- Bars a switch box's door while the switch is ON. A screwdriver from outside can release it, and the door must still shut while ON.
- Datum: axis of an M5 screw through the door, at the door's inner face. The part turns with this screw, under the door; an M5 nut, tightened against the part's underside, locks the two together.
- While ON, a steel beak 3 mm thick lies 26 mm to one side of the axis (+z), between -8 and -5 mm in x, its underside 23.7 mm below the door.
- A 4 mm stud on the door, 14 mm from the axis in the +x direction and 12.5° toward -z, is to limit the turn to 25°.
- A spring pulls 15 N in +x on an M4 press-in stud, carried by the part at x 4, z -16.
- Load: 100 N pull on the door.
- Indoors, 2,000 a year.

Turning about the screw moves a point 26 mm out by 26 sin 25° = 11 mm in x, enough to take a barb out from under a 3 mm beak. So the part is a flat plate under the door with one leg bent down at z 26, laser cut from 2 mm S355 and tapped M5 for the screw. The thread alone would not turn the catch: release is anticlockwise from outside, against the spring, and would only unscrew the screw. So the nut must be tight, with the screw set to leave the plate 0.3 mm below the door, free to turn.

The barb's upper face lies 25 mm below the door, 1.3 under the beak, and reaches to x -11, past the beak's full thickness. Below it a ramp runs back to the leg. When the door closes on the beak, the ramp turns the catch aside and the spring returns it with 15 x 16 / 26 = 9 N.

A curved slot 4.6 mm wide round the door's stud gives the 25°.

A 100 N pull bends the plate most across the screw hole and the slot, where 19.4 mm of width remains: 100 x 26 / 12.9 = 200 MPa, under the steel's 355.

The part in build123d (millimetres):

```python
"""Door catch."""

from contextlib import contextmanager
from math import cos, degrees, radians, sin
from build123d import *

def polar(r, angle, centre=(0, 0)):
    return centre[0] + r * cos(radians(angle)), centre[1] + r * sin(radians(angle))


LATCH_T = 2
PLAY = 0.3
CATCH_TURN = 25
CATCH_STUD = (4, -16)
CATCH_STOP_R = 14
CATCH_ARM = 26
STUD_D = 4
X, Y, Z = Vector(1, 0, 0), Vector(0, 1, 0), Vector(0, 0, 1)
CUT, KEEP = Mode.SUBTRACT, Mode.INTERSECT


@contextmanager
def layer(axis, start=-300, end=300, mode=Mode.ADD, draft=0):
    """A sketch square to the axis, in (y, z), (x, z) or (x, y), extruded from start to end."""
    with BuildSketch() as sketch:
        yield
    plane = Plane.YZ if axis == X else Plane.XZ if axis == Y else Plane.XY
    extrude(Pos(axis * start) * (plane * sketch.sketch), abs(end - start), axis * (1 if end > start else -1), taper=draft, mode=mode)


def outline(*corners, mode=Mode.ADD):
    """A polygon of corners (u, v) or (u, v, radius)."""
    face = Face(Wire.make_polygon([c[:2] for c in corners]))
    for u, v, r in (c for c in corners if len(c) > 2 and c[2]):
        face = face.fillet_2d(r, [face.vertices().sort_by_distance((u, v, 0))[0]])
    add(face, mode=mode)


def rect(u0, u1, v0, v1, r=0, mode=Mode.ADD):
    outline((u0, v0, r), (u1, v0, r), (u1, v1, r), (u0, v1, r), mode=mode)


def discs(d, *centres, mode=Mode.ADD):
    with Locations(*centres):
        Circle(d / 2, mode=mode)


def arc_slot(w, r, a0, a1):
    SlotArc(Edge.make_three_point_arc(*(polar(r, a) for a in (a0, (a0 + a1) / 2, a1))), w, mode=CUT)


def strip(t, r, *path):
    """The section of sheet t thick along a middle line, bent to r inside, or to a corner's own third number."""
    ways = [(Vector(b[:2]) - Vector(a[:2])).normalized() for a, b in zip(path, path[1:])]
    faces = {1: [], -1: []}
    for corner, a, b in zip(path, ways[:1] + ways, ways + ways[-1:]):
        for side, row in faces.items():
            p = Vector(corner[:2]) + Z.cross(a + b) * (side * t / 2 / (1 + a.dot(b)))
            row.append((p.X, p.Y, 0 if a == b else (*corner, r)[2] + t * (a.cross(b).Z * side < 0)))
    outline(*faces[1], *faces[-1][::-1])


y, ease = -PLAY - LATCH_T / 2, degrees(PLAY / CATCH_STOP_R)
tip, front, back = -11, -2.5, 14
with BuildPart() as catch:
    with layer(X, front, back):
        strip(LATCH_T, 2, (y, 5), (y, CATCH_ARM), (-20, CATCH_ARM))
    with layer(Z, CATCH_ARM - LATCH_T / 2, CATCH_ARM + LATCH_T / 2):  # the barb's ramp turns it past the beak as the door shuts
        outline((front, -20), (front, -25, 1), (tip, -25), (tip, -27), (front + 1, -43, 2), (back, -43, 6), (back, -20))
    with layer(Y, y - LATCH_T / 2, y + LATCH_T / 2):
        outline((-8, 12, 3), (-8, -6, 3), (-2, -23, 3), (21, -23, 3), (21, 12, 3))
    with layer(Y, mode=KEEP):
        rect(-30, 30, -30, 30)
        discs(5, (0, 0), mode=CUT)
        discs(STUD_D, CATCH_STUD, mode=CUT)
        arc_slot(STUD_D + 2 * PLAY, CATCH_STOP_R, ease - CATCH_TURN / 2, CATCH_TURN / 2 - ease)

result = catch.part
```
